- Light-tight housing that aligns two turning gratings and a middle slit; 800 a year, two per instrument.
- Datum: x from the middle, y from the line through both grating axes, z from the motors' mounting face.
- Motors: 28 square, at x ±60; pilot 22, M2.5 screws at y ±16.3.
- Gratings sweep a 17 radius, up to z 46.
- Beams: z 33. Light enters and leaves along y at x ±60, with outer slits at y 65 (x -60) and y 68 (x 60). At x -60: 8 mm ferrule that enters 3 mm, M3 ear screw at x -69. At x 60: lamp or detector, M3 at z 11 and 55.
- Slit wheel: 25 radius, centre (0, 20, 33). Its motor, 28 square, lies inside from x -41 to -9. Its partition stands on M3 screws at (-24, -12), (-24, 50).
- Home sensors: M3 at (±60, 23), (7, 20); their leads and the slit motor's must leave.
- Base plate at y -28: M3 at x ±40, z 30.
- Room: 188 wide, 67 deep in z.

The gratings, slits and ports must keep their places to each other, so all their seats belong in one piece. It is milled from solid aluminium 6061-T6 and black anodised. At 800 a year I prefer this to a casting, which would need a tool and still need its seats machined.

The box is 176 x 96 x 60 mm with one deep pocket, open towards a lid. Walls and floor are 6 mm. The pocket leaves 5 mm around each sweeping grating. The wall with the ports is 8 mm thick, so that the ear screw's 6 mm thread ends blind and lets no light in; the ferrule needs only 3 mm of it.

The pocket's corners are R11. That suits a 20 mm cutter, needed for the 54 mm depth, and leaves metal in the corners for the lid's M3 threads.

Motor pilots are bored through the floor, beside the sensor holes and the threads for the partition. Two 6 mm holes take the leads of the sensors and the slit motor and are potted afterwards to keep light out.

The model, in build123d:

```python
"""Monochromator box."""

import math
from build123d import *

Y = Vector(0, 1, 0)
Z = Vector(0, 0, 1)
SIDES = (-1, 1)
CUT = Mode.SUBTRACT
STANDING = (Align.CENTER, Align.CENTER, Align.MIN)
CLEAR = {2.5: 2.9, 3: 3.4, 4: 4.5, 5: 5.5}  # clearance holes
PORT = 8
GUIDE_EAR = 9
EAR = 22
MONO_HALF = 88
MONO_EDGES = (-28, 68)
MONO_H = 60
MONO_WALL = 6
GRATING_X = 60
MONO_BEAM = 33
SLIT_R = 20
MONO_LID_SCREWS = [(s * 83.5, y) for s in SIDES for y in (-23.5, 62.5)]
SLIT_FEET = ((-24, -12), (-24, 50))
MONO_HALLS, MONO_LEADS = [(-GRATING_X, 23), (GRATING_X, 23), (7, SLIT_R)], [(s * 45, 40) for s in SIDES]
SMALL_PITCH = 23
PILOT = 22.1


def seat(at, out=Z, x=None):
    return Location(Plane(origin=at, x_dir=x, z_dir=out))


def point(place, *at):
    return (place * Pos(*at)).position


def level(spots, z):
    return [(x, y, z) for x, y in spots]


DIAGONAL = SMALL_PITCH / math.sqrt(2)
MONO_FEET = [(s * 40, MONO_EDGES[0], MONO_H / 2) for s in SIDES]


def box(x0, x1, y0, y1, z0, z1, r=0, mode=Mode.ADD):
    """A block between those planes, its upright corners rounded by r."""
    with BuildSketch(Plane.XY.offset(z0)) as outline:
        with Locations(((x0 + x1) / 2, (y0 + y1) / 2)):
            RectangleRounded(abs(x1 - x0), abs(y1 - y0), r) if r else Rectangle(abs(x1 - x0), abs(y1 - y0))
    extrude(outline.sketch, z1 - z0, dir=Z, mode=mode)


def rods(points, d, length, way=Z, mode=Mode.ADD):
    with Locations(*[seat(p, way) for p in points]):
        Cylinder(d / 2, length, align=STANDING, mode=mode)


def holes(points, d, depth, way=-Z):
    rods(points, d, depth, way, CUT)


def motor_seat(place, spots, d, depth):
    """Pilot bore and screw holes, from a motor's flange into its mount."""
    way = place.z_axis.direction
    holes([place.position], PILOT, depth, way)
    holes([point(place, *p, 0) for p in spots], CLEAR[d], depth, way)


y0, y1 = MONO_EDGES
with BuildPart() as housing:
    box(-MONO_HALF, MONO_HALF, y0, y1, 0, MONO_H, 3)
    box(MONO_WALL - MONO_HALF, MONO_HALF - MONO_WALL, y0 + MONO_WALL, y1 - 8, MONO_WALL, MONO_H, 11, CUT)
    for s in SIDES:
        motor_seat(Pos(s * GRATING_X, 0), [(0, k * DIAGONAL) for k in SIDES], 2.5, MONO_WALL)
        holes([(s * GRATING_X, y1, MONO_BEAM)], PORT, 8, -Y)
    holes([(GRATING_X, y1, MONO_BEAM + s * EAR) for s in SIDES], 3, 8, -Y)
    holes(level(MONO_LID_SCREWS, MONO_H), 3, 8)
    holes(level(SLIT_FEET, MONO_WALL), 3, MONO_WALL)
    holes([(-GRATING_X - GUIDE_EAR, y1, MONO_BEAM)], 3, 6, -Y)
    holes(level(MONO_HALLS, MONO_WALL), CLEAR[3], MONO_WALL)
    holes(level(MONO_LEADS, MONO_WALL), 6, MONO_WALL)  # the leads are potted here
    holes(MONO_FEET, 3, MONO_WALL, Y)

result = housing.part
```
